Design the shelf that carries two swivel casters at one end of a low vehicle. Take x outward from the cross wall it is fixed to, and y from the centre line.

The casters hang beneath, with swivel axes at x = 89, y = ±198. Their plates take M8 screws at 60 (x) by 80 (y) and are 6 mm thick. Each caster brings up to 1.9 kN, and its wheel contact trails 25 mm to any side. Two 6 mm webs, centred at y = ±119, run outward under the shelf and can support it.

A laser scanner rises through this level within y = ±40, from x = 102 outward, and its leads need room beside it. A tape sensor's lead rises at x = 94, y = 52. Cover flanges come in to y = ±254. On top sit a junction box (M5 at x = 49, y = ±107) and, at one end of the vehicle only, a battery pack (M5 at x = 30, y = 133 and 239). We need 300 a year, all alike.

Bending at the web and across the notch sets the thickness. With the wheel trailing outward, the load acts 198 + 25 − 122 = 101 mm beyond the web's outer face: 1,900 × 101 = 192 N m. If the web alone held it, a 134 mm wide strip of 10 mm plate would see 86 MPa. The casters push the plate up, off the webs, so it must be welded to them. If these welds only hold it down, the same moment runs on between the webs, where the notch and a junction box hole leave 134 − 55 − 5 = 74 mm: 156 MPa, two thirds of the yield of S235. In 6 mm plate the two would be about 239 and 432 MPa, both past yield. The weld along the cross wall helps further.

So it is a flat 10 mm S235 plate, 134 × 502 mm, laser-cut and tapped. Ten millimetres also gives the M8 caster screws a full thread without nuts on top.

A notch 224 mm wide and 55 mm deep in the outer edge clears the scanner, its leads and the tape sensor's. It stops 4 mm inside the webs, so the plate still covers them and can be welded to them. The ends stay 3 mm clear of the cover flanges. Both shelves carry all the holes, so there is only one part to stock.

The part in build123d (millimetres):

```python
"""Caster shelf. Its underside is at z = 0. Here x counts inward from the vehicle's end, and the cross wall is at x = 189: the brief's x is 189 less this one."""

from build123d import *

LENGTH = 1400
BAY_OUT = 505
PLATE = 6
HEAVY = 10  # the shelf's thickness
CAP_LENGTH = LENGTH / 2 - BAY_OUT - PLATE
SHELF_L, SHELF_HALF, SHELF_NOTCH = 134, 251, (55, 112)
CASTER_X = 600
CASTER_Y = 198
CASTER_HOLES = (60, 80)
STANDBY = (159, 186)
STANDBY_SCREW = 53
BOX_X = 140
BOX_SCREW = 107
CUT = Mode.SUBTRACT


def grid(across, along):
    return [(x * across / 2, y * along / 2) for x in (-1, 1) for y in (-1, 1)]


SIDES = (-1, 1)  # left, right
STANDBY_SCREWS = [(STANDBY[0], STANDBY[1] + s * STANDBY_SCREW) for s in (-1, 1)]
SHELF_TAPS = {8: [(LENGTH / 2 - CASTER_X + x, side * CASTER_Y + y) for side in SIDES for x, y in grid(*CASTER_HOLES)],
              5: [(BOX_X, s * BOX_SCREW) for s in (-1, 1)] + STANDBY_SCREWS}


def discs(points, diameter):
    with BuildSketch() as holes:
        with Locations(*points):
            Circle(diameter / 2)
    return holes.sketch


start = CAP_LENGTH - SHELF_L
with BuildPart() as shelf:
    with BuildSketch() as outline:
        with Locations((start + SHELF_L / 2, 0)):
            Rectangle(SHELF_L, 2 * SHELF_HALF)
        fillet(outline.vertices().group_by(Axis.X)[0], 10)
        with Locations((start, 0)):
            RectangleRounded(2 * SHELF_NOTCH[0], 2 * SHELF_NOTCH[1], 5, mode=CUT)
        for size, places in SHELF_TAPS.items():
            add(discs(places, size), mode=CUT)
    extrude(amount=HEAVY)

result = shelf.part
```
